Each relay has two of these pins, so we need 10,000,000 a year. A pin brings 47 mA from the board to one end of the coil's 0.075 mm wire.

Heights are from the board's upper face. The board is 1.6 thick with 1.3 holes, and the pin must show 1.5 to 3 below it. Between 0.3 and 1.7 the pin passes a 0.5 × 0.7 hole in the base. From 1.9 to 3.1 it is held in a plastic socket with a slit of 0.325 × 0.525, which widens above into a V. It is pushed in from above and must stop at 3.1.

The wire end is wrapped and dip soldered between 5.9 and 7.9. While the coil is being wound, nothing may stand above 4.45, the level where the winding begins. Afterwards the cover's end wall is 1 away from the pin.

Brass C260 strip, 0.3 mm thick, is stamped and tinned: it folds without cracking and takes solder well. The pin is 0.5 mm wide, a loose fit in the board's hole, and ends 4 mm below the board's face, so 2.4 mm shows underneath. Its tip is pointed to find the holes.

Barbs at height 2.6 stand out 0.12 mm a side and bite into the slit's ends. A collar 1.1 mm wide stops the pin at 3.1.

The post ends at 7.9 and leans 6° over its last part. For winding it is folded outward at height 4.2, which puts its top face at 4.35, just under the winding. It is raised once the wire is soldered. The bends have an inside radius equal to the thickness.

CAD program (CadQuery, mm):

```python
"""Coil pin. Origin on the board. Until it is raised, the post points away from the bobbin, under the winding's level."""

from math import radians, tan
import cadquery as cq

BITE = 0.15  # of a barb into plastic, a side
PIN_L = 4
POINT_L = 0.8
PIN_T = 0.3
COIL_PIN_W = 0.5
COIL_PIN_R = 0.3
POST_Z = 7.9
POST_LEAN = 6
PIN_BITE, PIN_BARB_Z, COLLAR_W, COLLAR_ZS, FOLD_Z = 0.12, 2.6, 1.1, (3.1, 3.6), 4.2
PIN_CORNER = 0.1


def climb(start, *legs):
    """Middle line (x, z) of an upright strip; each leg is its lean toward +x and the height where it ends."""
    path = [start]
    for lean, top in legs:
        x, z = path[-1]
        path.append((x + (top - z) * tan(radians(lean)), top))
    return path


def pin_point(y, width):
    """One edge of a board pin's point, from its tip upward."""
    return [(y + width / 4, -PIN_L), (y + width / 2, POINT_L - PIN_L)]


def barb(y, z, bite=BITE):
    """A tooth on an edge that is pressed downward: a ramp, its crest at z, and a steep back."""
    return [(y, z - 4 * bite), (y + bite, z), (y, z + 2 * bite)]


COIL_PIN_PATH = climb((0, -PIN_L), (0, 5.8), (-POST_LEAN, POST_Z))
FOLDED_PIN_PATH = [(0, -PIN_L), (0, FOLD_Z), (POST_Z - FOLD_Z + 0.2, FOLD_Z)]  # the same pin while the coil is wound
COIL_PIN_HALF = [*pin_point(0, COIL_PIN_W), *barb(COIL_PIN_W / 2, PIN_BARB_Z, PIN_BITE), (COIL_PIN_W / 2, COLLAR_ZS[0]),
                 *[(COLLAR_W / 2, z) for z in COLLAR_ZS], (COIL_PIN_W / 2, COLLAR_ZS[1]), (COIL_PIN_W / 2, POST_Z)]


def side_view(path, thickness, radius):
    """A wide strip that is bent once along a middle line; radius is that of the bend's inside."""
    start, bend, end = [cq.Vector(x, z) for x, z in path]
    # unit normals of the two legs, toward the inside of the bend
    n1 = cq.Vector(start.y - bend.y, bend.x - start.x).normalized()
    n2 = cq.Vector(bend.y - end.y, end.x - bend.x).normalized()
    if n1.dot(end - bend) < 0:
        n1, n2 = n1 * -1, n2 * -1
    half = thickness / 2
    miter = (n1 + n2) * (half / (1 + n1.dot(n2)))
    inside, outside = bend + miter, bend - miter
    outline = [start + n1 * half, inside, end + n2 * half, end - n2 * half, outside, start - n1 * half]
    return (
        cq.Workplane("XZ")
        .polyline([(p.x, p.y) for p in outline]).close()
        .extrude(1, both=True)
        .edges(cq.selectors.NearestToPointSelector((inside.x, 0, inside.y))).fillet(radius)
        .edges(cq.selectors.NearestToPointSelector((outside.x, 0, outside.y))).fillet(radius + thickness)
    )


def end_view(half, corner):
    """Outline of an upright strip, with rounded corners."""
    outline = [*half, *[(-y, z) for y, z in reversed(half)]]
    return cq.Sketch().polygon([*outline, outline[0]]).vertices().fillet(corner).reset()


raised = True

pin = side_view(COIL_PIN_PATH if raised else FOLDED_PIN_PATH, PIN_T, COIL_PIN_R)
outline = cq.Workplane("YZ").placeSketch(end_view(COIL_PIN_HALF, PIN_CORNER)).extrude(POST_Z, both=True)

result = pin.intersect(outline)
```
